The wrist strap of a hand exoskeleton is screwed to the device from the side that faces the skin. A patient with little feeling in the arm could be bruised there without noticing, so the screws need padding.

Measured from the midpoint between the two screws:

- The screws lie 10.5 mm either way along the forearm. Each has a washer 6 mm in diameter, and washer and head stand 1.9 mm off the strap.
- The strap is 1.2 mm woven tape. It reaches 22.5 mm either way along the forearm.
- Across the wrist the strap is flat for about 3 mm on the thumb's side and 4 mm on the other, then bends down by 24° on the thumb's side and 13° on the other.
- The pad stays on the strap, and must leave the screws reachable.
- 150 a year.

Screw heads 1.9 mm high need something thicker round them, soft enough to follow the wrist. A 3 mm foam sheet leaves the heads 1.1 mm below its surface while nothing presses on it. It is cut flat and glued to the strap, whose 13 and 24° bends it follows without being formed.

Squeezed by 37%, the foam is no thicker than the heads are high, and they touch the skin. If the strap is pulled tight with 20 N on each side of the wrist, up to 40 N press on about 1450 mm² of pad, or 28 kPa, which flattens a soft upholstery foam. So the sheet must be a firm closed-cell EVA foam that takes at least 50 kPa to squeeze by a quarter. It then stays over 2.25 mm thick, and the heads at least 0.35 mm below its surface.

No foam makes so tight a strap safe to wear. About 4 kPa already closes the skin's finest vessels, and 28 kPa kept up for an hour or two can cause a pressure sore that this patient wouldn't feel either. Whoever closes the strap must leave room for a finger under it, and look at the skin when it comes off.

Two 6.4 mm holes go round the 6 mm washers, so the screws clamp strap and not foam, and a driver still reaches them with the pad in place.

Along the forearm the pad is 41 mm long, 2 mm short of the strap at each edge, so that no foam edge sticks out to be rubbed loose. Across the wrist it runs about 37 mm, past both bends, which spreads the pressure beyond the flat part where the screws are. It reaches further on the side with the gentler bend.

The part in build123d (millimetres):

```python
"""Wrist pad. Foam that keeps the strap's screws off the wrist

Drawn as it lies on the bent strap: x along the forearm to the fingers, y to the thumb, the skin toward -z.
The midpoint between the screws, on the strap's skin side, is at (-123.5, 6.5, -15.2)."""

import math
from build123d import *

WEBBING = 1.2
WRIST_X = (-146.0, -101.0)
WRIST_SCREWS = ((-134.0, 6.5), (-113.0, 6.5))
FOAM = 3.0


def polar(length, angle, about=(0, 0)):
    return about[0] + length * math.cos(math.radians(angle)), about[1] + length * math.sin(math.radians(angle))


def heading(a, b):
    return math.degrees(math.atan2(b[1] - a[1], b[0] - a[0]))


def disc(at, radius):
    return Face(Wire.make_circle(radius, Plane((at[0], at[1], 0))))


def outline(*corners):
    """A polygon; a corner (x, y, r) is rounded."""
    runs = []
    for k, corner in enumerate(corners):
        here = Vector(*corner[:2])
        if len(corner) == 2:
            runs.append([here])
            continue
        back, on = ((Vector(*c[:2]) - here).normalized() for c in (corners[k - 1], corners[(k + 1) % len(corners)]))
        half, radius = math.acos(back.dot(on)) / 2, corner[2]
        reach = radius / math.tan(half)
        runs.append([here + back * reach, here + (back + on).normalized() * (radius / math.sin(half) - radius), here + on * reach])
    edges = []
    for run, after in zip(runs, runs[1:] + runs[:1]):
        if len(run) == 3:
            edges.append(Edge.make_three_point_arc(*run))
        if (after[0] - run[-1]).length > 1e-6:
            edges.append(Edge.make_line(run[-1], after[0]))
    face = Face(Wire(edges))
    return face if face.normal_at().Z > 0 else -face


def beside(line, by, closed=False):
    """The corners of a rounded line, moved to its left."""
    out = []
    for k, corner in enumerate(line):
        before = heading(line[k - 1], corner) if k or closed else None
        after = heading(corner, line[(k + 1) % len(line)]) if k < len(line) - 1 or closed else before
        before = after if before is None else before
        turn = (after - before + 180) % 360 - 180
        at = polar(by / math.cos(math.radians(turn / 2)), before + turn / 2 + 90, corner)
        out.append((*at, corner[2] - by * math.copysign(1, turn)) if len(corner) == 3 else at)
    return out


def band(line, width, closed=False):
    """A strip of that width along a rounded line; a closed one runs anticlockwise."""
    if closed:
        return outline(*beside(line, -width / 2, True)) - outline(*beside(line, width / 2, True))
    return outline(*beside(line, -width / 2), *beside(line, width / 2)[::-1])


def upward(face, z0, z1, mode=Mode.ADD, on=Plane.XY):
    """A plan (x, y), extruded from z0 to z1."""
    return extrude(on.offset(z0) * face, z1 - z0, dir=on.z_dir, mode=mode)


def forward(face, x0, x1, mode=Mode.ADD):
    """A section (y, z), extruded from x0 to x1."""
    return extrude(Plane.YZ.offset(x0) * face, x1 - x0, dir=(1, 0, 0), mode=mode)


WRIST_LINE = [(-3.5, -56), (25, -56, 17), (26.5, -21.5, 11), (11, -14.6, 8), (1.5, -14.6, 8), (-28, -21.5, 10), (-28, -56, 17), (-4.5, -56)]
WRIST_PAD_LINE = beside([polar(9, heading(*WRIST_LINE[3:1:-1]), WRIST_LINE[3]), *WRIST_LINE[3:5],
                         polar(20, heading(*WRIST_LINE[4:6]), WRIST_LINE[4])], (WEBBING + FOAM) / 2)
WRIST_PAD_X, PAD_HOLE = (WRIST_X[0] + 2, WRIST_X[1] - 2), 6.4

with BuildPart() as part:
    forward(band(WRIST_PAD_LINE, FOAM), *WRIST_PAD_X)
    for at in WRIST_SCREWS:
        upward(disc(at, PAD_HOLE / 2), -22, -12, Mode.SUBTRACT)

result = part.part
```
